Two lamps on a vibrating bug get their current, up to 45 mA together, from one pin of a slide switch through this piece, which also ties their rear leads together. The leads end in level feet, 0.5 mm square, that point at each other and begin at x = ±4.5 mm; their front faces are the plane y = 0, their middle is z = 0, and forward is −y. Three switch pins, 0.6 mm wide, hang at x = −2.5, 0 and 2.5, only 0.05 mm behind that plane, down to z = −2.6. The left pin as seen from the front, at x = −2.5, feeds the lamps; the other two must stay 0.4 mm clear, as must the 1.2 mm solder bead on the middle one and a soldered bar, 1 mm thick, at y = −2.3, z = −3. All joints are made by hand. The bug is built 2,000 times a year.

A straight wire from foot to foot would pass 0.05 mm from the two pins that it must not touch, and solder would bridge them. So the wire dips and leans away.

It is tinned copper, 0.5 mm, which takes solder at once and is stiff enough to tie the leads. All bends lie in one plane. Two straight shoulders of 1.1 mm lap the feet. Between them runs an arc of R 4.5 over 132°, with R 0.8 at each shoulder. The piece is 11.9 mm wide and dips 3.1 mm.

Soldered in with a forward lean of 15°, it clears the middle pin's bead and the free pin by about 0.6 mm and the bar by nearly 0.5 mm. At the left pin a solder drop bridges the gap.

The part in CadQuery (millimetres):

```python
"""Anode bow, drawn upright, without its lean.

The origin lies midway between its shoulders, on their common middle line: 0.25 mm in front of the feet's front faces.
"""

from math import cos, radians, sin
import cadquery as cq

WIRE_D = 0.5
WIRE_BEND_R = 0.8
BOW_R = 4.5
BOW_ANGLE = 66
BOW_SHOULDER_L = 1.1
BOW_X = (BOW_R + WIRE_BEND_R) * sin(radians(BOW_ANGLE)) + BOW_SHOULDER_L

bend_x = BOW_R * sin(radians(BOW_ANGLE))
bend_z = -WIRE_BEND_R * (1 - cos(radians(BOW_ANGLE)))

path = (
    cq.Workplane("XZ")
    .moveTo(-BOW_X, 0)
    .lineTo(BOW_SHOULDER_L - BOW_X, 0)
    .tangentArcPoint((-bend_x, bend_z), relative=False)
    .tangentArcPoint((bend_x, bend_z), relative=False)
    .tangentArcPoint((BOW_X - BOW_SHOULDER_L, 0), relative=False)
    .lineTo(BOW_X, 0)
    .wire()
)

bow = cq.Workplane("YZ", origin=(-BOW_X, 0, 0)).circle(WIRE_D / 2).sweep(path)

result = bow
```
